Inside a kettle's power base, the mains cord, an H05VV-F 3G0.75 of 6.6 mm across (the type may be 6 to 7.6 mm), must be held by a squeeze of about 15 % so that a pull of 60 N doesn't reach its terminals. The shell offers two bosses, 15 mm apart across the cord, for 2.2 mm screws with heads 4.2 mm wide and 1.8 mm high; measured from the bosses' ends, a ridge in the shell bears on the cord with its tip 4.6 mm up, and the base's cover lies 3.9 mm down, which must also hold the screw heads. The yearly need is 200,000.

A 15 % squeeze leaves the cord 5.6 mm. The ridge's tip is 4.6 mm above the bosses' ends, so the clamp's saddle has to lie 1 mm below them. This gap is fixed: it would squeeze a 6 mm cord by only 7 %, and one of 7.6 mm by 26 %. The cord must therefore be ordered at 6.6 ± 0.2 mm, which keeps the squeeze between 12 and 18 %. I make the clamp a bar of 22 × 7 mm, 1.8 mm thick, moulded in flame-retardant nylon with 30 % glass for stiffness.

The saddle, of 3.9 mm radius, leaves only 0.8 mm of bar. A rib underneath adds 1.2 mm, and at 2 mm the middle is about 16 times as stiff ((2 / 0.8)³). The rib is 9 mm long because the screw heads leave 10.8 mm between them.

Bar and heads together take 3.6 of the 3.9 mm above the cover. Nothing but the two screws, in 2.5 mm holes, locates the clamp, and its hold at 60 N has yet to be tested.

CAD program (CadQuery, mm):

```python
"""Cord clamp. z = 0 is the bar's underside, where the screw heads bear; the bosses' ends are at z = 1.8."""

from math import radians, tan
import cadquery as cq

DRAFT = 1
ST22 = (1.7, 2.5, 4.8, 5)
CLAMP_PITCH = 15
CLAMP_T = 1.8
OUTLET_D = 7.8
SADDLE = 1


def rib(length, thick, tip, root, draft=0.6):
    """A drafted rib or slot that stands along z, length by thick at its tip."""
    grow = 2 * abs(root - tip) * tan(radians(draft))
    return (
        cq.Workplane("XY", origin=(0, 0, tip))
        .rect(length, thick)
        .workplane(offset=root - tip)
        .rect(length + grow, thick + grow)
        .loft(ruled=True)
    )


# saddle for the cord
saddle = (
    cq.Workplane("YZ", origin=(0, 0, CLAMP_T - SADDLE + OUTLET_D / 2))
    .circle(OUTLET_D / 2)
    .extrude(4, both=True)
)

holes = (
    cq.Workplane("XY")
    .pushPoints([(0, -CLAMP_PITCH / 2), (0, CLAMP_PITCH / 2)])
    .circle(ST22[1] / 2)
    .extrude(CLAMP_T)
)

result = (
    cq.Workplane("XY")
    .slot2D(CLAMP_PITCH + 7, 7, 90)
    .extrude(CLAMP_T, taper=DRAFT)
    .union(rib(6.6, CLAMP_PITCH - 6, -1.2, 0, 3))  # stiffens the bar between the screw heads
    .cut(saddle)
    .cut(holes)
)
```
